- Base plate of a round indoor robot. Datum: mast axis, y rearward, mm.
- Central beam above: M6 at x ±20, y −215, −180, −157, −123, −67, 67, 141, 180, 215; threads needed at 67.
- Caster stems M10: (0, −245), (±124, 205); up to 260 N each. They also pass through 6 mm plates bolted under this one: steel at the nose, aluminium at the tail.
- Spring towers: M6 at (±125, 124), (±125, 160).
- Belt guards: M4 threads at (±160.5, ±120).
- Round cover, radius 261: M5 at radius 245, angles −57, −47, 34, 76, 104, 146, 227, 237°.
- Wheels 200 × 36 at (±190, 0) pass through and leave sideways, with their belts and sprung arms. Arms: x ±141 to ±146, front edge at y −102 where they pass through this plate, whose top lies 4 below the axle as it stands. Wheel travel: 14.5 up, 11 down, about a pivot 140 ahead of the axle and 38 below it.
- Batteries 77 × 181 at (±72.5, 37) lift through.
- Front sensors, 25° either side of ahead: beam opening 29 × 42 at radius 233; pegs 6 at ±22 and screws 2.9 at ±9, radius 193.
- Rear sensor 28 × 12 at (0, 243), M3 at ±22.
- 40 yearly.

Nearly everything this plate does is a hole in the right place, so it is one flat laser-cut blank of 4 mm aluminium, 526 mm across. That reaches just past the cover's wall.

One opening on each side serves wheel and battery together. It runs from y −110 to 110 and is open at the edge, which leaves 10 mm ahead of and behind the wheel as it stands and lets it come off sideways. At the top of its travel the wheel comes within 7 mm of the front edge, and its arm within 4.6 mm. Further in, it extends to y 132 for the battery.

Between the two openings only 66 mm of plate remains. That waist is weak by itself; the beam bolted along it carries the bending. The casters' load reaches the beam mostly through the 6 mm plates underneath.

The threads at y 67 and for the belt guards are clinch nuts pressed into 8.7 and 5.4 mm holes, since 4 mm of aluminium holds few turns of thread. The other bolts pass through clearance holes. The corners of the two large openings are rounded by 2 to 30 mm. The plate is powder-coated with its joint areas masked.

CAD program (CadQuery, mm):

```python
"""Deck."""

import math
import cadquery as cq

CLEAR = {3: 3.4, 4: 4.5, 5: 5.5, 6: 6.6, 10: 11}
CLINCH = {3: (4.2, 6.3, 1.5), 4: (5.4, 7.9, 2), 5: (6.4, 8.7, 2), 6: (8.7, 11, 4)}  # hole, body, height
THICK = 4
DECK_R = 263
BOLT_X = 20
END_BOLT_Y, STAY_BOLT_Y, FOOT_BOLT_Y = 215, 180, 67
WELL_Y, ARCH_Y = 95, 110  # the arches are open to the edge, so wheels, belts and whole drives come off sideways
DROP_SENSOR = (28, 12, 5)
DROP_SCREW = 22
REAR_DROP_R = 243
DROP_SPLAY = 25
DROP_R = 207
DROP_WINDOW, DROP_WINDOW_R = (29, 42), 233  # in the deck, for each front beam
DROP_PEG_HOLE = 6.4
DROP_FOOT_SCREW = 9
DROP_FOOT_Y = 14
BATTERY = (77, 181, 167)
BATTERY_X = 72.5
BATTERY_Y = 37
BATTERY_PLAY = 0.8
WELL_X, TRAY_X = (BATTERY_X + way * (BATTERY[0] / 2 + BATTERY_PLAY) for way in (-1, 1))
TRAY_BOLT_Y = BATTERY_Y + FOOT_BOLT_Y  # from the batteries' middle: puts bolts at y -67 and 141
TRACK = 380
GUARD_SCREW = (160.5, 120)
FRONT_CASTER_Y = -245
REAR_CASTER_X, REAR_CASTER_Y = 124, 205
ROCKER_Y = -140
SHAFT_BOLT_Y = 17
TOWER_BOLTS = [(125, 124), (125, 160)]
BLOCK_ANGLES = (-57, -47, 34, 76, 104, 146, 227, 237)
BLOCK_SCREW_R = 245


def polar(r, angle):
    return r * math.cos(math.radians(angle)), r * math.sin(math.radians(angle))


def outline(corners, length):
    """A prism through corners (u, v, radius)."""
    body = cq.Workplane("XY").polyline([c[:2] for c in corners]).close().extrude(length)
    for u, v, radius in corners:
        if radius:
            body = body.edges(cq.selectors.NearestToPointSelector((u, v, length / 2))).fillet(radius)
    return body


def pins(spots, d, length):
    return cq.Workplane("XY").pushPoints(spots).circle(d / 2).extrude(length)


def pad(spot, size, length, radius):
    return cq.Workplane("XY").center(*spot).rect(*size).extrude(length).edges("|Z").fillet(radius)


pair = lambda u, v=0: [(-u, v), (u, v)]
four = lambda u, v: pair(u, -v) + pair(u, v)
NOSE_BOLTS, TAIL_BOLTS = (pair(BOLT_X, end * END_BOLT_Y) + pair(BOLT_X, end * STAY_BOLT_Y) for end in (-1, 1))
TRAY_BOLTS, SHAFT_BOLTS = ([(x, y + middle) for x, y in four(BOLT_X, half)] for middle, half in ((BATTERY_Y, TRAY_BOLT_Y), (ROCKER_Y, SHAFT_BOLT_Y)))
FOOT_BOLTS = four(BOLT_X, FOOT_BOLT_Y)
DECK_NUTS = FOOT_BOLTS[2:]
TOWER_SCREWS = [(side * x, y) for side in (1, -1) for x, y in TOWER_BOLTS]
TAIL_NUTS = TAIL_BOLTS + TOWER_SCREWS
CASTER_STEMS = [(0, FRONT_CASTER_Y), *pair(REAR_CASTER_X, REAR_CASTER_Y)[::-1]]
BLOCK_SCREWS = [polar(BLOCK_SCREW_R, a) for a in BLOCK_ANGLES]
DROP_PEGS, DROP_FOOT_SCREWS = (pair(x, DROP_FOOT_Y - DROP_R) for x in (DROP_SCREW, DROP_FOOT_SCREW))

rear, beyond = BATTERY_Y + WELL_Y, DECK_R + 10
opening = outline(
    [(WELL_X, -ARCH_Y, 30), (beyond, -ARCH_Y, 0), (beyond, ARCH_Y, 0), (TRAY_X + 4, ARCH_Y, 6), (TRAY_X + 4, rear, 4), (WELL_X, rear, 2)],
    THICK,
)
deck = (
    cq.Workplane("XY")
    .circle(DECK_R)
    .extrude(THICK)
    .cut(opening)
    .cut(opening.mirror("YZ"))
    .edges("|Z")
    .filter(lambda e: abs(abs(e.Center().y) - ARCH_Y) < 0.01 and abs(e.Center().x) > TRACK / 2)
    .fillet(6)
)
for spots, d in (
    (DECK_NUTS, CLINCH[6][0]),
    (NOSE_BOLTS + TRAY_BOLTS + SHAFT_BOLTS + TAIL_NUTS, CLEAR[6]),
    (BLOCK_SCREWS, CLEAR[5]),
    (four(*GUARD_SCREW), CLINCH[4][0]),
    (CASTER_STEMS, CLEAR[10]),
):
    deck = deck.cut(pins(spots, d, THICK))

drop_foot = (
    pad((0, -DROP_WINDOW_R), DROP_WINDOW, THICK, 3)
    .union(pins(DROP_PEGS, DROP_PEG_HOLE, THICK))
    .union(pins(DROP_FOOT_SCREWS, CLEAR[3], THICK))
)
for side in (1, -1):
    deck = deck.cut(drop_foot.rotate((0, 0, 0), (0, 0, 1), side * DROP_SPLAY))
deck = deck.cut(pad((0, REAR_DROP_R), (DROP_SENSOR[0] + 1, DROP_SENSOR[1] + 1), THICK, 1))
deck = deck.cut(pins(pair(DROP_SCREW, REAR_DROP_R), CLEAR[3], THICK))

result = deck
```
